Outer layer of the right shoulder strap on a load frame. The strap steadies the frame on the wearer and carries no pack weight.

- Datum: the strap's lower end on the back. Lengths run along its outer face, and widths count outward from the strap's line.
- Path: 60 mm straight up the back, 90° over the shoulder at 65 mm radius, 25 mm straight, 52° at 85 mm, 80 mm straight, 38° at 130 mm, 62 mm straight, then 48° in under the arm at 60 mm.
- Two screws with 5.4 mm sleeves fix it to the frame at (26, -17) and (46, -15).
- A 25 mm tape sewn on top takes the pull. Its middle runs from (12, -18) through (272, 0) and (440, -2) to (545, 51).
- A backing cloth, 7 mm larger all round, and soft padding lie beneath.
- Rain, sun and abrasion; 200 a year.

The tape takes the pull, so this layer has to give the strap its body and spread the tape's pressure. Foam 3 mm thick, faced with cloth, does both and can be sewn through.

Over the collarbone and chest it is about 60 mm wide, well over twice the tape. Towards the lower end it sweeps outward with the tape, to pass under the arm, and narrows to about 28 mm, where the tape goes on alone. Both edges are smooth curves, because a binding puckers at corners.

The outline stays 7 mm inside the backing cloth, whose edge is left thin for the binding. The 7 mm is measured square to the backing's edge. Measured across the strap, it would leave only 4 to 5 mm square to the inner edge and about 5.5 mm to the outer one where they slant towards the lower end, and the binding would ride up to 3 mm onto the foam.

Two 5.6 mm holes pass the sleeves, so the screws clamp on metal and don't crush the foam.

The blank is laser-cut flat and shaped over a form. Its bends have inside radii 3 mm smaller than the path, so the outer face lies on the path and the tape runs without slack.

The model, in FreeCAD:

```python
"""Right shoulder face, mirrored from the left one. x starts at the strap's lower end on the back, outward is -y, and z = 0 is the inner face there."""

import FreeCAD as App
import Part
from FreeCAD import Vector
from math import cos, pi, radians

T_NUT_HOLE = 5.6
BINDING = 7  # the bound edge that shows round a pad
SHOULDER_RUN = ((60, -90, 65), (25, -52, 85), (80, -38, 130), (62, -48, 60))  # rows of (straight, angle, inside radius); every bend is toward -z
SHOULDER_FACE = 3
SHOULDER_SCREWS = ((26, -17), (46, -15))
SHOULDER_ROWS = ((0, -54, 8), (60, -49, 23), (175, -37, 38), (300, -36, 38), (420, -39, 36), (465, -36, 38), (500, -20, 53), (530, 7, 76), (555, 33, 90), (574, 56, 94))  # along, inner and outer edge
FAR = 900


def k_factor(radius, thick):
    return 0.38 if radius <= thick else 0.43 if radius <= 3 * thick else 0.5


def stations(run, thick=0):
    """Where each bend of a run starts and ends on the flat blank."""
    marks, along = [], 0
    for flat, angle, radius in run:
        start = along + flat
        along = start + radians(abs(angle)) * (radius + k_factor(radius, thick) * thick)
        marks += [start, along]
    return marks


def spot(run, thick, along):
    """Where a place on the blank's middle line lies after bending, on the sheet's underside."""
    def pos(x, z):
        return App.Placement(Vector(x, 0, z), App.Rotation())

    place, done, marks = App.Placement(), 0, stations(run, thick)
    for (_, angle, radius), start, end in zip(run, marks[::2], marks[1::2]):
        if along <= start:
            break
        turned = angle * min(1, (along - start) / (end - start))
        turn = App.Placement(Vector(0, 0, 0), App.Rotation(Vector(0, 1, 0), -turned))
        place = place * pos(start - done, -radius) * turn * pos(0, radius)
        done = min(along, end)
    return place * pos(along - done, 0)


def layer(track, lift):
    """The run of a sheet whose underside lies at lift above a track."""
    return tuple((flat, angle, r + lift) for flat, angle, r in track)


def relaid(along, track, run, thick):
    """The place on a layer's blank that lies over this place on the track."""
    old, new = [0] + stations(track), [0] + stations(run, thick)
    k = sum(mark <= along for mark in old) - 1
    return new[k] + (along - old[k]) * ((new[k + 1] - new[k]) / (old[k + 1] - old[k]) if k + 1 < len(old) else 1)


def spline(points):
    curve = Part.BSplineCurve()
    curve.interpolate(points)
    return curve.toShape()


def inward(edge, u, side, inset):
    """The point at parameter u of a strap's edge, moved inward, square to the edge."""
    return edge.valueAt(u) + edge.tangentAt(u).cross(Vector(0, 0, side)) * inset


def param_at(edge, x, side=1, inset=0):
    """The parameter at which an edge, moved inward, passes x."""
    low, high = edge.ParameterRange
    for _ in range(60):
        middle = (low + high) / 2
        if inward(edge, middle, side, inset).x < x:
            low = middle
        else:
            high = middle
    return (low + high) / 2


def drawn_in(edge, side, inset):
    """Points on a strap's edge that is moved inward, square to itself, and ends as far inside the strap's ends."""
    first, last = edge.ParameterRange
    start, end = edge.valueAt(first).x + inset, edge.valueAt(last).x - inset
    for k in range(41):
        x = start + (end - start) * k / 40
        yield inward(edge, param_at(edge, x, side, inset), side, inset)


def corner(edge, side, end, radius):
    """The round corner at an end (0 or 1) of a strap's edge: its parameter on the edge, its arc, and its point on the end line."""
    x = edge.valueAt(edge.ParameterRange[end]).x
    u = param_at(edge, x - radius if end else x + radius, side, radius)
    centre, a = inward(edge, u, side, radius), edge.valueAt(u)
    b = Vector(x, centre.y, 0)
    way = (a - centre) + (b - centre)
    middle = centre + way * (radius / way.Length)
    return u, Part.Arc(a, middle, b).toShape(), b


def curled(inner, outer, run, thick, k):
    """The part of a blank that lies within bend k, as bent."""
    _, angle, radius = run[k]
    first, last = stations(run, thick)[2 * k:2 * k + 2]

    def corners(x, y0, y1, spare=0):
        place = spot(run, thick, x)
        return [place.multVec(Vector(0, y, z)) for y, z in ((y0, -spare), (y1, -spare), (y1, thick + spare), (y0, thick + spare))]

    def section(points):
        return Part.Face(Part.makePolygon(points + points[:1]))

    along = [first + (last - first) * (1 - cos(i * pi / 32)) / 2 for i in range(33)]
    rows = [(x, inner.valueAt(param_at(inner, x)).y, outer.valueAt(param_at(outer, x)).y) for x in along]
    low, high = min(row[1] for row in rows), max(row[2] for row in rows)

    sections = [corners(*row, 1) for row in rows]
    rails = []
    for points in zip(*sections):
        curve = Part.BSplineCurve()
        curve.interpolate(Points=list(points), Parameters=along)
        rails.append(curve.toShape())
    sides = [Part.makeRuledSurface(rails[i], rails[(i + 1) % 4]) for i in range(4)]
    outline = Part.Solid(Part.Shell(sides + [section(sections[0]), section(sections[-1])]))

    centre, axis = spot(run, thick, first).multVec(Vector(0, 0, -radius)), Vector(0, 1, 0)
    profile = section(corners(first, low - 5, high + 5))
    profile.rotate(centre, axis, -5)
    return profile.revolve(centre, axis, abs(angle) + 10).common(outline).Solids[0]


def shoulder_sheet(lift, thick, inset, hole):
    """One layer of a shoulder strap: x runs from the back over the shoulder, and y outward."""
    run = layer(SHOULDER_RUN, lift)
    along = [relaid(row[0], SHOULDER_RUN, run, thick) for row in SHOULDER_ROWS]
    edges = [spline([Vector(s, row[n], 0) for s, row in zip(along, SHOULDER_ROWS)]) for n in (1, 2)]  # the backing's, inner and outer
    inner, outer = [spline(list(drawn_in(edge, side, inset))) for edge, side in zip(edges, (-1, 1))]

    sides, tips = [], []
    for edge, side in ((inner, -1), (outer, 1)):
        u0, arc0, tip0 = corner(edge, side, 0, 24 - inset)
        u1, arc1, tip1 = corner(edge, side, 1, 12 - inset)
        sides.append([arc0, edge.Curve.toShape(u0, u1), arc1])
        tips.append((tip0, tip1))
    start_line, end_line = [Part.LineSegment(a, b).toShape() for a, b in zip(*tips)]
    outline = Part.Wire(sides[0] + [end_line] + sides[1][::-1] + [start_line])
    blank = Part.Face(outline).extrude(Vector(0, 0, thick))
    for x, y in SHOULDER_SCREWS:
        blank = blank.cut(Part.makeCylinder(hole / 2, thick + 2, Vector(x, y, -1)))

    # the straights, each moved to its place, and the bends between them
    marks = [0] + stations(run, thick) + [FAR]
    solids = []
    for start, end in zip(marks[::2], marks[1::2]):
        flat = blank.common(Part.makeBox(end - start, 400, thick + 2, Vector(start, -200, -1))).Solids[0]
        place = spot(run, thick, start) * App.Placement(Vector(-start, 0, 0), App.Rotation())
        solids.append(flat.transformed(place.toMatrix()))
    solids += [curled(inner, outer, run, thick, k) for k in range(len(run))]
    return solids[0].fuse(solids[1:], 1e-4)


def make_left_shoulder_face():
    return shoulder_sheet(-SHOULDER_FACE, SHOULDER_FACE, BINDING, T_NUT_HOLE)


part = make_left_shoulder_face()

result = part.mirror(Vector(0, 0, 0), Vector(0, 1, 0))
Part.show(result)
```
